A robot will press through a 20 mm cross pin, and this part holds the pin. Its foot bears on a flat steel plate, 125 mm in diameter, which is the datum. Two M8 screws come up through the plate at ±14 mm from the axis and reach 15 mm past its face.

The pin's centre lies on the axis, 125 mm from the plate, and the pin runs square to the line of the two screws. It is pushed in and out by hand when jobs change.

Pressing puts 15 kN on the pin along the axis, a second or two at a time. Sideways it sees at most 1.7 kN. The robot carries 60 kg at most, so weight isn't critical. We make 40 a year, one with each robot.

The eye wears first, since the pin comes and goes. At full force it presses 15,000 / (20 x 56) = 13 MPa, which is low, but heat-treated 42CrMo4 keeps the hole round under repeated use.

The tool is one milled block, 56 mm thick throughout, so its whole outline is cut in one set-up. The foot is 56 mm square. Both M8 threads, 18 mm deep, lie well inside it, and 14 mm of foot beyond each screw resists tipping.

The foot runs up to 82 mm, then a neck 34 mm wide leads to a round eye of 28 mm radius. The neck's corners have 10.5 mm fillets. Pressing puts 15,000 / (34 x 56) = 8 MPa on it. Either side of the pin 18 mm of steel remains.

The hole is plain, and a plain pin would slide out of it when the robot rolls it upright. So I ask the pin's designer for a 30 mm head at one end and a 5 mm hole at the other, for a spring clip of 4 mm wire. Between head and clip the pin needs 57 mm, 1 mm more than the eye, plus the thickness of whatever it carries beside the eye. Should the whole 1.7 kN come along the pin, the clip's two sections see 1,700 / 25 = 68 MPa in shear, which is low for spring wire. The eye's sides are flat for 18 mm round the hole, so head and clip need no recess. No pin without both goes into the tool.

The block is tumbled, which takes the edges off for handling, and painted. The pin's hole, reamed to 20 H7, the two threads and the foot's face are masked first: paint would jam the pin, and under the foot it would creep and slacken the screws.

CAD program (FreeCAD, mm):

```python
"""Press tool. Lies on its side: y runs along the axis from the plate's face, at y = 0, and the pin lies along z."""

import math

import FreeCAD as App
import Part
from FreeCAD import Vector

PITCH = {3: 0.5, 4: 0.7, 5: 0.8, 6: 1, 8: 1.25, 10: 1.5, 12: 1.75, 16: 2, 20: 2.5}
TOOL_W = 56
TOOL_L = 82
TOOL_EYE = 125
TOOL_EYE_R = 28
TOOL_EYE_D = 20
TOOL_BOLT = 14


def holes(places, direction, d, depth):
    return [Part.makeCylinder(d / 2, depth, place, direction) for place in places]


def tapped(places, direction, m, depth, pitch=None):
    """Blind threads, drilled two pitches deeper."""
    pitch = pitch or PITCH[m]
    return holes(places, direction, m, depth) + holes(places, direction, m - pitch, depth + 2 * pitch)


TOOL_SCREWS = [Vector(side * TOOL_BOLT, 0, 0) for side in (1, -1)]


def tool_outline():
    z = -TOOL_W / 2
    half = TOOL_W / 2
    neck = half - 11
    r = 10.5
    x = neck + r  # centres of the fillets
    low = TOOL_L + r
    rise = math.sqrt((TOOL_EYE_R + r) ** 2 - x ** 2)
    high = TOOL_EYE - rise
    turn = math.atan2(rise, x)
    eye_x = TOOL_EYE_R * math.cos(turn)
    eye_y = TOOL_EYE - TOOL_EYE_R * math.sin(turn)

    def flank(side):
        """One side's edges, from the plate's face up to the eye."""
        corner = Vector(side * half, 0, z)
        shoulder = Vector(side * half, TOOL_L, z)
        low_start = Vector(side * x, TOOL_L, z)
        low_mid = Vector(side * (x - r * math.sqrt(0.5)), low - r * math.sqrt(0.5), z)
        low_end = Vector(side * neck, low, z)
        high_start = Vector(side * neck, high, z)
        high_mid = Vector(side * (x - r * math.cos(turn / 2)), high + r * math.sin(turn / 2), z)
        high_end = Vector(side * eye_x, eye_y, z)
        return [
            Part.LineSegment(corner, shoulder).toShape(),
            Part.LineSegment(shoulder, low_start).toShape(),
            Part.Arc(low_start, low_mid, low_end).toShape(),
            Part.LineSegment(low_end, high_start).toShape(),
            Part.Arc(high_start, high_mid, high_end).toShape(),
        ]

    base = Part.LineSegment(Vector(-half, 0, z), Vector(half, 0, z)).toShape()
    eye = Part.Arc(
        Vector(eye_x, eye_y, z),
        Vector(0, TOOL_EYE + TOOL_EYE_R, z),
        Vector(-eye_x, eye_y, z),
    ).toShape()
    return Part.Face(Part.Wire([base] + flank(1) + [eye] + flank(-1)[::-1]))


tool = tool_outline().extrude(Vector(0, 0, TOOL_W))
# plain: the pin's own head and clip keep it in
pin = holes([Vector(0, TOOL_EYE, TOOL_W / 2)], Vector(0, 0, -1), TOOL_EYE_D, TOOL_W)
screws = tapped(TOOL_SCREWS, Vector(0, 1, 0), 8, 18)
for hole in pin + screws:
    tool = tool.cut(hole)

result = tool.removeSplitter()
Part.show(result)
```
